Two joints of a servo case must keep out dust and water jets for years at up to 75 °C, and each needs a seal, so 400,000 are made a year. Each seal lies in a rectangular groove 0.55 mm deep once the case is closed; the groove's inner wall measures 37.2 × 17.7 mm and its outer wall 39.1 × 19.6. At the lower joint the inner wall is whole. At the upper joint it is the edge of the gear deck, whose four corners are cut away by 2.5 mm each way for the screws; the seal lies there on the flat top of the case's metal band. Only four 2 mm screws close the case, and the seal must stay in place by itself while the case is still open.

The groove is 0.95 mm wide and 0.55 deep. A round cord of 0.75 mm is squeezed by 27% in height and fills 0.44 of 0.52 mm², or 85%, so the rubber still has somewhere to go. A round section also starts to seal on a narrow line, which suits four small screws better than a flat strip would.

The frame is moulded 0.1 mm a side smaller than the groove's inner wall. At the lower joint it goes on slightly stretched and grips that wall while the case is open. A stretched frame bears mostly on corners, and the deck has none, so at the upper joint it hardly grips. There it lies on the band, the deck's four sides keep it from shifting, and its moulded bends carry it round the open corners; the case must stand upright until the top cover is on.

Silicone keeps its spring at 75 °C. The frame is pressed in one piece, because a cut and glued cord would have a joint that could leak. The mould parts on the cord's middle plane, so the flash lies at the sides, clear of the upper and lower sealing lines.

The part in CadQuery (millimetres):

```python
"""Case gasket."""

import cadquery as cq

ROOM_L = 37.3
ROOM_W = 17.8
LIP = 0.45
CORD_D = 0.75
GASKET_GRIP = 0.1  # a gasket is stretched by this much a side over the inner wall of its groove
DECK_PLAY = 0.05
DECK_L, DECK_W = ROOM_L - 2 * DECK_PLAY, ROOM_W - 2 * DECK_PLAY

spread = CORD_D - 2 * GASKET_GRIP
run_l, run_w = DECK_L + spread, DECK_W + spread
run_r = LIP + CORD_D / 2
side_l, side_w = run_l - 2 * run_r, run_w - 2 * run_r

run = (
    cq.Workplane("XY")
    .moveTo(-side_l / 2, run_w / 2)
    .hLine(side_l)
    .tangentArcPoint((run_r, -run_r))
    .vLine(-side_w)
    .tangentArcPoint((-run_r, -run_r))
    .hLine(-side_l)
    .tangentArcPoint((-run_r, run_r))
    .vLine(side_w)
    .tangentArcPoint((run_r, run_r))
    .close()
)
gasket = (
    cq.Workplane("YZ", origin=(-side_l / 2, run_w / 2, 0))
    .circle(CORD_D / 2)
    .sweep(run)
)

result = gasket
```
